- Links the shoulder and elbow joints of a picking robot, whose axes must be parallel.
- At each end it meets an aluminium end piece with a plug 90.4 mm across and 25 long, behind a shoulder 98 across. The shoulders are 407 mm apart.
- Each plug has two opposite cross holes for 4 mm pins, 12.5 mm from its shoulder. They set the angle between the joints.
- Wires and a 4 mm air hose run through the inside, in a bundle under 15 mm.
- Load at worst: 459 N m, either bending it at the shoulder end or twisting it. Its weight counts, as the shoulder motor has little to spare.
- The outside is in full view and should continue the line of the shoulders.
- Warehouse air; 200 a year.

Bending and twisting both favour a thin round tube, and the shoulders suggest 98 mm outside. Drawn 6061-T6 with a 4 mm wall is enough: at the bored end, 459,000 N mm / 24,900 mm³ = 18 MPa.

Drawn tube isn't round enough inside for an even glue line. Both ends are therefore bored to 90.6 mm, 26 deep, which leaves 0.1 mm for adhesive all round the plug and 1 mm beyond its end. In bending the bond carries about 2.9 MPa. Welding instead would soften the tube just where it is loaded most, and could turn one joint against the other.

The four pin holes are reamed in one jig, because they set how far one axis is turned against the other. At 3.98 mm they grip the 4 mm pins while the adhesive sets. After that the tube is painted over pins and seams.

The model, in CadQuery:

```python
"""Upper arm tube."""

import cadquery as cq

UPPER_ARM = 635
LARGE_PORT_X = 86
MEDIUM_PORT_X = 70
UPPER_TUBE_R = 49
UPPER_TUBE_WALL = 4
PLUG_LEN = 25
TUBE_SKIM = 0.3
LINK_PIN_D = 4
SHOULDER_FLARE, ELBOW_FLARE = 44, 28  # heights of the upper arm's adapters
UPPER_SPAN = UPPER_ARM - LARGE_PORT_X - MEDIUM_PORT_X
UPPER_TUBE_L = UPPER_SPAN - SHOULDER_FLARE - ELBOW_FLARE
UPPER_TUBE = (UPPER_TUBE_R, UPPER_TUBE_WALL, UPPER_TUBE_L)


def link_pin_holes(r, length):
    return (
        cq.Workplane("XZ")
        .pushPoints([(0, PLUG_LEN / 2), (0, length - PLUG_LEN / 2)])
        .circle((LINK_PIN_D - 0.02) / 2)
        .extrude(r + 1, both=True)
    )


def link_tube(r, wall, length):
    bore, seat, depth = r - wall, r - wall + TUBE_SKIM, PLUG_LEN + 1
    chamfer = 0.5
    return (
        cq.Workplane("XZ")
        .polyline([
            (seat + chamfer, 0), (r, 0), (r, length), (seat + chamfer, length),
            (seat, length - chamfer), (seat, length - depth), (bore, length - depth),
            (bore, depth), (seat, depth), (seat, chamfer),
        ])
        .close()
        .revolve(360, (0, 0, 0), (0, 1, 0))
        .cut(link_pin_holes(r, length))
    )


result = link_tube(*UPPER_TUBE)
```
